Design the removable divider that halves a robot's goods cabin. Staff pull it out forward, without tools. Distances are forward from the cabin's back wall and up from its floor.

- The shut door's inner face is at 385 mm.
- The roof is 300 mm high at the mouth (365 mm) and falls to 292 mm at the back. A roof rail runs from 28 to 358 mm, with a groove 4.8 mm wide whose lips end 13 mm below the roof. A foam pad in the groove has its face 7.5 mm below the roof.
- At 378 mm two pins leave a 4.8 mm gap. At the back wall a shoe has the same gap. Both places support the divider 2.5 mm above the floor.
- A soft sill, 16 mm high, crosses the floor at 348 to 350 mm.
- The back wall meets the floor and the roof in a 25 mm radius.
- Goods press sideways with 20 N.
- Spilt drinks must wipe off.

Everything that guides the divider is a slot, so a flat sheet does the job. It is routed from 4 mm ABS, which wipes clean and leaves 0.8 mm of play in the 4.8 mm gaps. A laser would melt the edges and give off hydrogen cyanide. No mould is needed.

The top edge follows the sloping roof 6.5 mm below it. That puts it 6.5 mm deep into the rail's groove and squeezes the foam pad by 1 mm, so friction holds the divider in place. The bottom edge is straight, except for a notch that clears the sill by 1 mm. When the divider is drawn out, the soft sill folds under it.

The lower rear corner is cut back, and the upper one rounded to 27 mm, to clear the wall's curves. The front edge stops 2.5 mm short of the door. Near it an upright slot, 80 × 22 mm, takes the fingers. With 20 N at mid-height, the bending stress over the full length is below 2 MPa.

The part in CadQuery (millimetres):

```python
"""Partition. It stands on the supports at the front pins and in the rear shoe, so that the floor is flat when it is out.

The origin is the robot's: y runs backward, with the cabin's back wall at y = 143.5, and z runs up, with the cabin's floor at z = 263.5.
"""

import math
import cadquery as cq

DRAFT = 0.6
DECK_Z = 256
DECK_T = 5
DECK_TOP = DECK_Z + DECK_T
CABIN_H = 300
CABIN_MOUTH = -222
CABIN_BACK = 143.5
LINER_T = 2.5
CABIN_FLOOR = DECK_TOP + LINER_T
RAIL_FLOOR = 3.5
PARTITION_T = 4
SILL_Y = -207
SILL_LIP = (2.4, 16)
KEEPER_T = 5
PARTITION_Z = DECK_TOP + KEEPER_T
CARRIER_Y = -246
PARTITION_PAD, PAD_SQUEEZE = (4, 40, 4), 1


def lean(length, angle=DRAFT):
    return length * math.tan(math.radians(angle))


def ceiling(y):
    return CABIN_FLOOR + CABIN_H - lean(y - CABIN_MOUTH, 2 * DRAFT)


front, back, gap = CARRIER_Y + 7, CABIN_BACK - 0.2, RAIL_FLOOR + PARTITION_PAD[2] - PAD_SQUEEZE
notch = [(SILL_Y - 10, PARTITION_Z, 6), (SILL_Y - 3, CABIN_FLOOR + SILL_LIP[1] + 1, 3), (SILL_Y + 6, CABIN_FLOOR + SILL_LIP[1] + 1, 3), (SILL_Y + 22, PARTITION_Z, 10)]
# y, z and corner radius
outline = [(front, PARTITION_Z, 2), *notch, (back - 15, PARTITION_Z, 3), (back, CABIN_FLOOR + 25, 8), (back, ceiling(back) - gap, 27), (front, ceiling(front) - gap, 8)]

part = (
    cq.Workplane("YZ")
    .workplane(offset=-PARTITION_T / 2)
    .polyline([p[:2] for p in outline])
    .close()
    .extrude(PARTITION_T)
)
for y, z, r in outline:
    part = part.edges("|X").edges(cq.selectors.NearestToPointSelector((0, y, z))).fillet(r)

slot = (
    cq.Workplane("YZ")
    .workplane(offset=-PARTITION_T)
    .pushPoints([(front + 28, PARTITION_Z + CABIN_H / 2)])
    .slot2D(80, 22, 90)
    .extrude(2 * PARTITION_T)
)

result = part.cut(slot)
```
